A damper's top eye hangs in the middle of a 70.5 mm gap between two plates, on an 8 mm shoulder screw that crosses the gap. I need the piece that fills one side of the gap and keeps the eye central; the same piece goes on the other side. The eye is 10 mm wide and 17 across, with a 12 mm bore and 1 mm chamfers on its rims. Nothing else lines that bore, so this piece must also be the bearing on the screw. The eye swings through 24° as the wheel moves, and a kerb strike loads it with about 840 N. Damper and both pieces should go in as one unit, without loose parts to juggle. Expect rain and grit, and no greasing. Yearly need: 320.

Acetal runs dry on steel, so a single turned piece can be both distance tube and bush. Its body is 30 mm long: two of them and the 10 mm eye make 70, which leaves 0.5 mm of play between the plates.

A spigot of 12.08 mm presses into the 12 mm eye and holds the piece there while the damper is offered up. The spigot is 4.8 mm long, so two leave 0.4 mm between them and both shoulders seat on the eye. The 14 mm body stays on the eye's flat face, which is 15 mm across inside its chamfers.

The 8.2 mm bore runs free on the screw. The kerb load presses 840/(2 × 4.8 × 8) = 11 MPa on the spigots, brief and at a small swing. Chamfers lead the spigot into the eye and the screw into the bore.

The part in CadQuery (millimetres):

```python
"""Spacer. Its spigot is pressed into the damper's top eye and is the bush there, so that the strut goes in as one."""

import cadquery as cq

SPACER_D = 14
SPACER_BORE = 8.2
SPACER_L = 30
SPACER_SPIGOT = (12.08, 4.8)
LEAD_IN = 0.3

spigot, length = SPACER_SPIGOT

spacer = (
    cq.Workplane("XY")
    .circle(SPACER_D / 2)
    .extrude(SPACER_L)
    .faces(">Z")
    .chamfer(1)
    .faces("<Z")
    .workplane()
    .circle(spigot / 2)
    .extrude(length)
    .faces("<Z")
    .chamfer(LEAD_IN)
    .faces(">Z")
    .workplane()
    .hole(SPACER_BORE)
)

# A chamfer at the mouth of a hole.
spacer = spacer.faces(">Z").edges(cq.selectors.RadiusNthSelector(0)).chamfer(LEAD_IN)

result = spacer
```
